- Closes the last seal groove of a ring stack in an air valve and passes the stack's thrust, 554 N, to a flat steel shim.
- All distances run from the last seal's middle plane, outward.
- The last spacer ends in a tongue, 24.2 inside and 26.6 outside, reaching +1.4 mm. It carries a 26 x 1.5 O-ring outside and a spool seal inside. That seal is 1 thick, with wings 2.6 across at diameters 21.9 to 23.7.
- The 29 mm bore ends at +3 mm and widens to 33. The shim, 25 x 32.8, lies at +4 mm.
- A 20 mm spool slides through. At full stroke its thick end is here: a cone from 20 mm at +2.7 to 21.5 mm at +4.
- Service: 16 bar, -25 to 70 °C.

The tongue already forms both groove floors, so this ring only supplies the missing side walls and a stop.

- A 26.7 socket takes the tongue, which butts at +1.4. Thrust goes through plastic, not rubber.
- A lip from 20.4 to 21.8 starts at +0.55 and holds the spool seal's wing.
- The back is sunk as a cone, from 20.4 at +2.3 to 24.2 at +4, which clears the spool's thick end at full stroke.
- The remaining back face meets the shim between 25 and 28.8: 160 mm², or 3.5 MPa at 554 N.
- The outside is 28.8, a loose fit in the bore.

It is moulded in PPS-GF40 in a simple two-plate mould. The last 1 of its rim stands free in the wider bore, so the gate goes there and its mark cannot scratch or jam.

The part in FreeCAD (millimetres):

```python
"""Retainer."""

import math

import FreeCAD as App
import Part
from FreeCAD import Vector

CAGE_ID, LIP_OD, TONGUE_ID, TONGUE_OD, SOCKET_D, CAGE_OD = 20.4, 21.8, 24.2, 26.6, 26.7, 28.8
LIP_GAP = 0.55
RING_GAP = 0.95
TONGUE_H = 1.4
CAGE_RIM = 2.3
RETAINER_H = 4
GROOVE_R = 0.2


def seal_seat(tongue, *back):
    """Section of a ring beside a pair of seals, with a lip that hooks the spool seal's wing.
    One ring's tongue is the whole floor of both grooves, and ends in the next ring's socket."""
    if tongue:
        joint = [(TONGUE_ID / 2, TONGUE_H), (TONGUE_ID / 2, -TONGUE_H), (TONGUE_OD / 2, -TONGUE_H), (TONGUE_OD / 2, RING_GAP)]
    else:
        joint = [(SOCKET_D / 2, TONGUE_H), (SOCKET_D / 2, RING_GAP)]
    outline = [(CAGE_ID / 2, LIP_GAP), (LIP_OD / 2, LIP_GAP), (LIP_OD / 2, TONGUE_H), *joint, (CAGE_OD / 2, RING_GAP), *back]
    points = [Vector(x, 0, z) for x, z in outline]

    edges = []
    start = points[-1]
    for before, p, after in zip(points[-1:] + points[:-1], points, points[1:] + points[:1]):
        if p.z < CAGE_RIM - GROOVE_R and p.x < CAGE_OD / 2 - GROOVE_R:
            # these corners are all square
            u = (before - p).normalize() * GROOVE_R
            v = (after - p).normalize() * GROOVE_R
            middle = p + (u + v) * (1 - math.sqrt(0.5))
            edges.append(Part.LineSegment(start, p + u).toShape())
            edges.append(Part.Arc(p + u, middle, p + v).toShape())
            start = p + v
        else:
            edges.append(Part.LineSegment(start, p).toShape())
            start = p
    return Part.Face(Part.Wire(edges))


section = seal_seat(False, (CAGE_OD / 2, RETAINER_H), (TONGUE_ID / 2, RETAINER_H), (CAGE_ID / 2, CAGE_RIM))
retainer = section.revolve(Vector(0, 0, 0), Vector(0, 0, 1), 360)

result = retainer
Part.show(result)
```
